Between an actuator's piston and its end cap stand three nested springs, 70, 53.5 and 38.5 mm outside and 58.4, 44.1 and 31.3 mm inside; this part seats them 3 mm above the piston's floor, in a recess 72 mm across, and passes on up to 2.3 kN. It must also keep them captive when the cap comes off: an 18 mm washer on a tie bolt along the axis, its catching face 31.5 mm above the floor when the valve is shut, has to catch it after 2 mm of further travel, against 690, 470 and 290 N from outer to inner spring. The tie continues to the cap as a 10 mm spacer and an 11 mm post with a 4 mm root radius, and at full stroke the cap's floor comes to 37.1 mm from the piston's; we need 6,000 a year for a million cycles.

The springs push on a wide ring, but the tie catches near the axis and much higher up. A flange with a tall hollow cup joins the two, die cast in A380 to finished size.

The cup's end is 3 mm thick, and its inner face stands 33.5 mm above the piston's floor, 2 mm beyond the washer. The hole there is 14.4 mm, so the 18 mm washer bears with 1,450 / (π/4 x (18² - 14.4²)) = 16 MPa. At 36.5 mm tall the cup clears the cap by 0.6 mm, and a 2 mm chamfer at its mouth makes room for the post's rounded root.

The 3 mm flange works hardest while the pack is held. Taken as separate radial strips at the cup's 94 mm circumference, it sees 6 x 16,900 / (94 x 3²) = 120 MPa.

The cup tapers from 30 to 28 mm and centres the inner spring. Two rings, 2.5 mm high, keep the three springs apart.

CAD program (build123d, mm):

```python
"""Spring retainer."""

from math import radians, tan
from build123d import *

DRAFT = 1.5
SPRING_RIBS, RIB = (20.6, 28), (1.8, 2.5)  # rings that keep the springs apart: radii; width, height
RETAINER_D, RETAINER_T, CUP_D, CUP_L, CUP_HOLE = 70, 3, 30, 36.5, 14
CUP_CHAMFER = 2


def revolved(points, axis=Axis.Z, mode=Mode.ADD):
    """Revolves (radius, height) points; a third number rounds that corner."""
    with BuildSketch(Plane.XZ if axis == Axis.Z else Plane.XY) as half:
        add(outline(points))
    revolve(half.sketch, axis, mode=mode)


def outline(points):
    with BuildSketch() as sketch:
        Polygon(*[p[:2] for p in points], align=None)
        for x, y, r in (p for p in points if len(p) == 3):
            fillet(sketch.vertices().sort_by_distance((x, y, 0))[0], r)
    face = sketch.face()
    return face if face.normal_at().Z > 0 else -face


def spring_ribs(root, way):
    width, height = RIB
    for r in SPRING_RIBS:
        revolved([(r - width / 2, root), (r + width / 2, root), (r + width / 3, root + way * height), (r - width / 3, root + way * height)])


r, t, lean = CUP_D / 2, RETAINER_T, CUP_L * tan(radians(DRAFT))
with BuildPart() as part:
    revolved([(r - t, 0, 1), (RETAINER_D / 2, 0), (RETAINER_D / 2, t), (r, t, 0.5), (r - lean, CUP_L, 2), (CUP_HOLE / 2 + CUP_CHAMFER, CUP_L),
              (CUP_HOLE / 2, CUP_L - CUP_CHAMFER), (CUP_HOLE / 2 + 0.2, CUP_L - t), (r - t - lean, CUP_L - t, 1)])
    spring_ribs(t, 1)

result = part.part
```
